- Turns the focus pinion of a toy microscope from a knob on either side.
- Datum: the middle plane of the arm; distances in mm along the shaft.
- Runs in bores in both plastic arm walls, from 11 to 17.5 on each side. They are Ø4.2 at the outer face and widen to Ø4.36 at the inner end.
- Knobs: bores of Ø3.95, gripping from 32 to 38 on each side.
- Acetal pinion: slid on from the right. Its bore is Ø4.2 at the right end and widens to Ø4.57 at 6.5 left of the middle, then comes a seat of Ø4.95 as far as 10.7. Only that seat may grip.
- Worst case: a child twists one knob with 0.45 N·m against the stop, which puts about 125 N on the pinion midway between the bearings.
- Dry rooms, damp hands.
- Yearly need: 100,000.

Bending decides the material. The arm's bores widen inward, so the shaft bears at their outer ends, 35 mm apart. With 125 N in the middle of that span, the moment is 1,090 N·mm, and a Ø4 shaft sees 1,090/6.3 = 173 MPa. Acetal would yield at about 65, so the shaft is steel.

It is 76 mm long, so it ends flush with the knobs' grip. In place of a separate collar or a cross pin, one blow of cold heading upsets a collet of Ø5 from 6.5 to 10.7 mm left of the middle. The pinion's seat presses on it. Its shoulder can't stop the pinion squarely: the chamfer leaves a face of Ø4.4, which slips into the pinion's bore, Ø4.57 there. So the shaft's left end stands in a sleeve 27.3 mm deep during pressing, and the sleeve's rim stops the pinion flush with the collet's left end. The collet ends 0.3 mm short of the left bearing.

Collet and shaft ends get rolled knurls, which raise them by about 0.15 mm. The ends then bite in the knobs, yet still pass through the Ø4.2 bores of pinion and arm. Chamfers of 0.3 mm lead everything on. Zinc plating keeps off rust.

CAD program (CadQuery, mm):

```python
"""Focus shaft along Z; z = 0 is the arm's middle plane, and +Z points left."""

import cadquery as cq

PLAY = 0.3
PINION_W = 13
SHAFT_D = 4
SHAFT_L = 76
CHAMFER = 0.3
COLLET_D = 5
BEARING_X = 11
COLLET_ENDS = (PINION_W / 2, BEARING_X - PLAY)


def pin(d, start, end):
    """A round along Z, d across, with chamfered ends."""
    return (
        cq.Workplane("XY", origin=(0, 0, start))
        .circle(d / 2)
        .extrude(end - start)
        .edges("%CIRCLE")
        .chamfer(CHAMFER)
    )


# knurls raise its ends and its collet by about 0.15
shaft = pin(SHAFT_D, -SHAFT_L / 2, SHAFT_L / 2).union(pin(COLLET_D, *COLLET_ENDS))

result = shaft
```
